- The base of a sensor mast on a vehicle's deck. It also closes the mast's lower end.
- Datum: the deck's upper face, on the mast's axis.
- Mast tube above: aluminium, 120 mm outside, 110 mm inside.
- Deck: a 90 mm hole in the middle and six 9 mm holes on a 150 mm circle. Screws come up from below and can reach 14 mm above the datum.
- Three cable connectors with M16 × 1.5 threads, 21 mm across their corners, are plugged in from below through the 90 mm hole.
- Load: a tipping moment of 400 N m when the head is shaken.
- No rain may pass between foot and deck.
- One per vehicle, 25 a year.

A plain disc does it: aluminium 6061, 180 mm across and 12 mm thick, turned and then welded to the tube. The seal groove and the threads are cut after welding, so that its heat can't distort them.

The six M8 threads go right through. The most loaded screw sees 4 × 400 / (6 × 0.15) = 1.8 kN, and 12 mm of thread is 1.5 diameters.

The O-ring lies outside the screws, so water that creeps in under the foot's edge can't reach their holes in the deck. Threadlocker seals the through threads from above. The ring's groove has a mean radius of 82.5 mm, is 4.2 mm wide and 2.3 mm deep, and squeezes a 3 mm cord by 23%. The connectors stand in a row, 28 mm apart. That leaves 7 mm between their corners and keeps all three inside the 90 mm hole.

CAD program (build123d, mm):

```python
"""Mast foot."""

import math
from build123d import *

X, Y, Z = Vector(1, 0, 0), Vector(0, 1, 0), Vector(0, 0, 1)
PITCH = {3: 0.5, 4: 0.7, 5: 0.8, 6: 1, 8: 1.25, 10: 1.5, 12: 1.75, 16: 2}  # ISO coarse threads
CORE = {3: 2.5, 4: 3.3, 5: 4.2, 6: 5, 8: 6.8, 10: 8.5, 12: 10.2, 16: 14}  # tap drills


def polar(circle, count, start=0):
    """Points on a bolt circle of that diameter."""
    return [(circle / 2 * math.cos(a), circle / 2 * math.sin(a)) for a in (math.radians(start + 360 * k / count) for k in range(count))]


ORING_GROOVE = (4.2, 2.3)
FOOT_T = 12
FOOT_BOLTS = polar(150, 6)
FOOT_D, FOOT_RING_R, MAST_INLETS = 180, 82.5, {"pan": -28, "head": 0, "net": 28}  # the foot shuts the mast, and carries the sockets of its three leads


def outline(*corners):
    """A face with straight sides; a corner's third number rounds it."""
    points, ends = [Vector(*c[:2]) for c in corners], []
    for k, corner in enumerate(corners):
        here, r = points[k], corner[2] if len(corner) > 2 else 0
        back, on = (points[k - 1] - here).normalized(), (points[(k + 1) % len(points)] - here).normalized()
        half = math.radians(back.get_angle(on)) / 2
        ends.append((here + back * r / math.tan(half), here + (back + on).normalized() * r * (1 / math.sin(half) - 1), here + on * r / math.tan(half)) if r else (here,))
    edges = []
    for k, end in enumerate(ends):
        edges += [Edge.make_three_point_arc(*end)] if len(end) == 3 else []
        if (ends[(k + 1) % len(ends)][0] - end[-1]).length > 1e-6:
            edges.append(Edge.make_line(end[-1], ends[(k + 1) % len(ends)][0]))
    face = Face(Wire(edges))
    return face if face.normal_at().Z > 0 else -face


def profile(*corners):
    """Radius and height round a turned section, from corners given as diameter, height and chamfer."""
    points, out = [Vector(c[0] / 2, c[1]) for c in corners], []
    for k, corner in enumerate(corners):
        nears = (points[k - 1], points[(k + 1) % len(points)]) if len(corner) > 2 else ()
        out += [points[k] + (near - points[k]).normalized() * corner[2] for near in nears] or [points[k]]
    return [(p.X, p.Y) for p in out]


def ring(bore, d, z0, z1, edge=0):
    return profile(*[(*corner, edge) if edge and corner[0] else corner for corner in ((bore, z0), (d, z0), (d, z1), (bore, z1))])


def spin(section, mode=Mode.ADD):
    revolve(Plane.XZ * outline(*section), Axis.Z, mode=mode)


def on(point, way, clock=None):
    """A place whose z points that way, and whose x points along clock."""
    way = Vector(way).normalized()
    return Location(Plane(Vector(point), x_dir=clock or (Y if abs(way.X) > 0.99 else (X - way * way.X)), z_dir=way))


def holes(points, way, d, depth, thread=0, sink=0):
    """Drills from the points that way. thread: a blind tapped hole, with its tap drill running on; sink: a 90 degree countersink."""
    mouth = [(sink / 2, -1), (sink / 2, 0), (d / 2, (sink - d) / 2)] if sink else [(d / 2, -0.5)]
    if thread:
        core, floor = CORE[d] / 2, depth + 3 * PITCH[d]
        foot = [(d / 2, depth), (core, depth), (core, floor), (0, floor + 0.6 * core)]
    else:
        foot = [(d / 2, depth), (0, depth)]
    tool = Solid.revolve(Plane.XZ * outline((0, mouth[0][1]), *mouth, *foot), 360, Axis.Z)
    add([on(point, way) * tool for point in points], mode=Mode.SUBTRACT)


def level(points, z):
    return [(u, v, z) for u, v in points]


def groove(r):
    """For a face seal of that mean radius, squeezed by 23%."""
    width, depth = ORING_GROOVE
    spin(ring(2 * r - width, 2 * r + width, 0, depth), Mode.SUBTRACT)


MAST_FOOT = ring(0, FOOT_D, 0, FOOT_T, 1)

with BuildPart() as foot:
    spin(MAST_FOOT)
    groove(FOOT_RING_R)
    holes(level(FOOT_BOLTS, 0), Z, 8, FOOT_T)
    holes([(x, 0, 0) for x in MAST_INLETS.values()], Z, 16, FOOT_T)  # M16 x 1.5 sockets

result = foot.part
```
